This core carries the fixed winding of a small two-pole, three-phase induction motor that gives 1.6 N m at 2,800 rpm. It sits in the 104 mm bore of an aluminium housing, which may run 70 K above room temperature. At the top a 4 mm pin, 29 mm from the core's fan-side end, stands 1.5 mm into that bore to line the core up. Condensate must be able to run past along the bottom.

Inside turns a rotor 55.4 mm across and 62 mm long, which wants 0.25 to 0.4 mm of gap all round. The winding has nine coils of 160 turns of 0.53 mm wire, each coil side in a place of its own, lined with 0.25 mm film. 20,000 are needed a year.

Nine coils have 18 sides, so there are 18 slots. The changing field calls for thin sheet: 124 stampings of 0.5 mm M400-50A, interlocked in the die, make 62 mm to match the rotor. The bore is 56 mm, which leaves 0.3 mm of gap.

Each slot widens from 5.8 to 10.2 mm, so that the teeth between them stay nearly parallel, 4.2 to 4.4 mm wide, and carry an even flux. The copper takes 160 × 0.22 = 35 mm² of a slot of about 94 mm², which leaves room for film, enamel and pulling in. The mouth is 2.2 mm wide, enough for the wire to pass.

Outside, the core is 104.08 mm and is shrunk in. At 70 K the aluminium grows about 0.07 mm more than the steel, so hardly any grip is left. The pin then takes the torque, in a keyway 4.4 mm wide. A second keyway at the bottom lets condensate through.

The model, in build123d:

```python
"""Stator core. The upper keyway slides over the pin; the lower one lets condensate pass."""

from build123d import *

CORE_LEN = 62
STATOR_D = 104
STATOR_BORE = 56
SLOTS, SLOT_IN, SLOT_OUT, SLOT_WIDTHS, SLOT_R, SLOT_MOUTH = 18, 29, 41, (5.8, 10.2), 1.5, 2.2
KEYWAY = (4.4, 1.8)
CUT = Mode.SUBTRACT


def slot(inset):
    """The section of a stator slot that lies along +y."""
    inner, outer = SLOT_WIDTHS
    with BuildSketch() as section:
        Polygon((-inner / 2, SLOT_IN), (inner / 2, SLOT_IN), (outer / 2, SLOT_OUT), (-outer / 2, SLOT_OUT), align=None)
        fillet(section.vertices(), SLOT_R)
        if inset:
            offset(amount=-inset)
    return section.sketch


with BuildPart() as core:
    with BuildSketch():
        Circle(STATOR_D / 2 + 0.04)
        Circle(STATOR_BORE / 2, mode=CUT)
        with PolarLocations(0, SLOTS):
            add(slot(0), mode=CUT)
        with PolarLocations(STATOR_BORE / 2, SLOTS, 90):
            Rectangle(4, SLOT_MOUTH, mode=CUT)
        with GridLocations(0, STATOR_D, 1, 2):
            RectangleRounded(KEYWAY[0], 2 * KEYWAY[1], 0.5, mode=CUT)
    extrude(amount=CORE_LEN)

result = core.part
```
